We need the floor that carries the hydraulics in the skid under our underwater vehicle. Datum: vehicle centre, x to port, y aft, ground at z = 0.

It spans two upright side plates with inner faces at x = ±285. Their M6 screws come in at y = 100, 230 and 360, z = 12.5. On top, at z = 20, stand:
- a pump of 4.8 kg on saddles at (-90, 250) and (110, 250), and a bladder on one at (190, 138). Each saddle is 20 wide in x and 132 long in y, with M5 threads 56 either side of its centre;
- a valve block, 176 x 70, centred at (-173, 140), with M6 threads at ±66 and ±20.

All of it weighs about 11 kg; allow 2 g on landing. A vertical thruster 183 across is centred at (0, 0), and its wash needs a way down. Nothing may touch the ground. Sea water, 40 a year.

The tray is a plate of glass-fibre epoxy laminate (G10), 15 thick. It suits sea water, and is routed with carbide tools and the dust drawn off. It measures 570 x 330 and runs from y = 70 to 400. With its own 4.8 kg the load at 2 g is 310 N; spread over the span it gives 22 N m, or under 3 MPa across the 250 mm left beside the opening.

Stiffness decides the material. Polypropylene is strong enough and easier to rout, but with a modulus of 1300 MPa and ends free to tilt, it sags 5 x 216 x 570³ / (384 x 1300 x 70 300) = 5.7 mm at 2 g under the hydraulics alone. The M5 heads underneath have only 2.25 mm to the ground, so it misses by over 3 mm. The laminate, at 18 000 MPa, sags 5 x 310 x 570³ / (384 x 18 000 x 70 300) = 0.6 mm, its own weight included, and leaves the heads 1.6 mm. It is 2.4 kg heavier than polypropylene, so the designer of the vehicle's ballast is asked to take off the inner stack of two bars, 2.6 kg in the sea.

The opening is 180 x 80 with corners of 20. Most of the wash falls ahead of the tray, and the opening lets through what spreads aft. It lies between valve block and bladder saddle, and stops 4 mm short of the pump's saddles, so it costs them no support.

The underside is 5 mm above ground. A washer and button head under the valve block stand 4.9 high, so those four holes are recessed 2.5 from below. The M5 heads are 2.75 high and need no recess.

Threads cut in the plate's edge could strip. Each end hole therefore meets a cross hole 18 mm in, for a steel barrel nut. The nut is 10 across. Laminate does not give and could split round a tight nut, so the cross hole is 10.1; the nuts go in loose, and the screws then keep them in. The edge holes are drilled in a jig that clamps the plate's faces, so that the layers don't part.

The part in FreeCAD (millimetres):

```python
"""Skid tray, of glass-fibre epoxy laminate (G10). x and y are the vehicle's; z starts at the tray's underside, 5 mm above ground."""

import FreeCAD as App
import Part
from FreeCAD import Vector

WIDTH = 600
PLATE = 15
INNER = WIDTH / 2 - PLATE
NUT_DEPTH = 18
TRAY_Y, TRAY_SCREWS = (70, 400), (100, 230, 360)
MANIFOLD_AT = (-173, 140)
MANIFOLD_SCREW = (66, 20)
PUMP_Y = 250
PUMP_SADDLES = (-90, 110)
BLADDER_AT = (190, 138)
BAND_SCREW = 56
MANIFOLD_RECESS = 2.5
X = Vector(1, 0, 0)
Z = Vector(0, 0, 1)
SIDES = (-1, 1)
CORNERS = ((-1, -1), (1, -1), (1, 1), (-1, 1))


def corners(half):
    return [(i * half[0], j * half[1]) for i, j in CORNERS]


def rod(at, way, d, length):
    return Part.makeCylinder(d / 2, length, at, way)


def drilled(at, way, d, depth):
    """A blind hole that ends in the drill's point."""
    point = Part.makeCone(d / 2, 0, 0.3 * d, at + way * depth, way)
    return rod(at, way, d, depth).fuse(point)


def block(xs, ys, zs):
    return Part.makeBox(xs[1] - xs[0], ys[1] - ys[0], zs[1] - zs[0], Vector(xs[0], ys[0], zs[0]))


def oblong(xs, ys, zs, radius):
    body = block(xs, ys, zs)
    upright = [e for e in body.Edges if e.BoundBox.ZLength > (zs[1] - zs[0]) / 2]
    return body.makeFillet(radius, upright)


def nut_seat(at, way):
    """A screw's hole in a plate's edge, and the cross hole into which its barrel nut is slid."""
    return [
        drilled(at, way, 6.6, 30),
        rod(at + way * NUT_DEPTH - Z * PLATE, Z, 10.1, 2 * PLATE),  # loose on the nut of 10, for a tight one could split the laminate
    ]


def end_seats(ys):
    """In both ends of a cross member."""
    seats = []
    for y in ys:
        for s in SIDES:
            seats += nut_seat(Vector(s * INNER, y, PLATE / 2), X * -s)
    return seats


SADDLES = [*[(x, PUMP_Y) for x in PUMP_SADDLES], BLADDER_AT]

part = block((-INNER, INNER), TRAY_Y, (0, PLATE))
cuts = [oblong((-60, 120), (100, 180), (0, PLATE), 20)]  # lets the heave thruster's wash through
for x, y in corners(MANIFOLD_SCREW):
    at = Vector(MANIFOLD_AT[0] + x, MANIFOLD_AT[1] + y, 0)
    cuts.append(rod(at, Z, 2 * 9.5, MANIFOLD_RECESS))
    cuts.append(rod(at, Z, 2 * 3.3, PLATE))
for x, y in SADDLES:
    for s in SIDES:
        cuts.append(rod(Vector(x, y + s * BAND_SCREW, 0), Z, 2 * 2.75, PLATE))
cuts += end_seats(TRAY_SCREWS)

for tool in cuts:
    part = part.cut(tool)

result = part.removeSplitter()
Part.show(result)
```
